For lifting a satellite we build a six-sided frame that is bolted to its front. Three of its sides contain the sling points; this note is about the other three, which tie the corners together. Three a year.

All sides meet at 120°, and their centrelines lie 732 mm from the satellite's axis. The neighbours will be made from whatever section you choose. A 20 mm plate is welded under each corner and takes the bolt to the satellite.

The satellite weighs 1340 kg, so each of six corners carries 2.2 kN. If a sling leg goes slack, assume that one of your beams holds a whole corner's share at its free end. Welding softens the metal at the ends, so keep a factor of 2.5 there. Indoor use.

The worst case is a cantilever: 2.2 kN at the end of an 845 mm beam, or 1.86 kN m. A box section suits it, since it also resists the twist that comes in at the corners.

I take 60 by 140 mm with a 4 mm wall, the tall side upright. With its rounded corners the section modulus is about 51,000 mm³, so the stress is 37 MPa. Aluminium 6061-T6 yields near 110 MPa beside a weld, which gives a factor of about 3. Steel would be stronger, but this frame hangs on the satellite's front and is handled by people.

The beam is sawn from stock section with a 30° mitre at each end, so two neighbours close a 120° corner along one flat seam. Its length is 2 × 732 × tan 30° = 845 mm on the centreline, 880 mm outside and 811 mm inside. It has no holes, because the corner plates take the bolts.

The part in CadQuery (millimetres):

```python
"""Handling beam, in its own frame: the origin is at one end of its centreline, z runs along it, x points away from the satellite's axis, and y is vertical in use."""

import math
import cadquery as cq

HANDLING_R = 762
HANDLING_W = 60
HANDLING_H = 140


def tan(angle):
    return math.tan(math.radians(angle))


def box_section(width, height, wall, length, plane):
    inside = (
        cq.Workplane(plane)
        .rect(width - 2 * wall, height - 2 * wall)
        .extrude(length)
        .edges("|Z")
        .fillet(wall)
    )
    return (
        cq.Workplane(plane)
        .rect(width, height)
        .extrude(length)
        .edges("|Z")
        .fillet(2 * wall)
        .cut(inside)
    )


def mitred_tube(width, height, wall, length, start, end):
    tube = box_section(width, height, wall, length + 2 * width, cq.Plane.XY((0, 0, -width)))
    mitres = (
        cq.Workplane("XZ")
        .polyline([
            (-width, -width * tan(start)),
            (width, width * tan(start)),
            (width, length + width * tan(end)),
            (-width, length - width * tan(end)),
        ])
        .close()
        .extrude(height, both=True)
    )
    return tube.intersect(mitres)


HANDLING_MID = HANDLING_R - HANDLING_W / 2
HANDLING_CUT = (HANDLING_W, HANDLING_H, 4, 2 * HANDLING_MID * tan(30), -30, 30)

result = mitred_tube(*HANDLING_CUT)
```
